Six posts keep the nose and tail of a drone's two plates apart.

- The gap between the plates is 27 mm.
- Each post takes an M3 x 8 button screw at either end, through a 2 mm plate with a 3.2 mm hole. The screws are tightened to 0.4 N m, about 670 N of pull.
- Two of the posts also carry a push-on bracket made for a 6 mm round.
- The posts should be light, and they live outdoors.
- 12,000 a year.

Aluminium 6061-T6 keeps the post light and still holds a thread. It is turned from bar, 6 mm across to suit the bracket and 27 mm long, since its length is what sets the gap.

A screw of 8 mm passes 2 mm of plate and reaches 6 mm into the post. The M3 thread runs 8 mm deep at each end, so the screw clamps the plate before it runs out of thread. At 670 N the thread sees roughly 670 / (π × 3 × 6 / 2) = 24 MPa in shear.

The two drillings stop 4.5 mm apart. Small chamfers at the thread mouths help the screws start, and the outer edges are broken so that they do not cut into the plates.

The part in CadQuery (millimetres):

```python
"""Standoff."""

import math
import cadquery as cq

GAP = 27
M3 = 3
M3_CORE = 2.5
EDGE_BREAK = 0.3
STANDOFF_D, MOUTH_CHAMFER = 6, 0.2  # knurled all along, and drawn plain
THREAD_L, DRILL_L, DRILL_POINT = 8, 10.5, 118
d = STANDOFF_D
length = GAP

point = M3_CORE / 2 / math.tan(math.radians(DRILL_POINT / 2))
end = [(0, DRILL_L + point), (M3_CORE / 2, DRILL_L), (M3_CORE / 2, THREAD_L), (M3 / 2, THREAD_L), (M3 / 2, MOUTH_CHAMFER),
       (M3 / 2 + MOUTH_CHAMFER, 0), (d / 2 - EDGE_BREAK, 0), (d / 2, EDGE_BREAK)]
spacer = (
    cq.Workplane("XZ")
    .polyline(end + [(r, length - z) for r, z in end[::-1]])
    .close()
    .revolve(360, (0, 0, 0), (0, 1, 0))
)

result = spacer
```
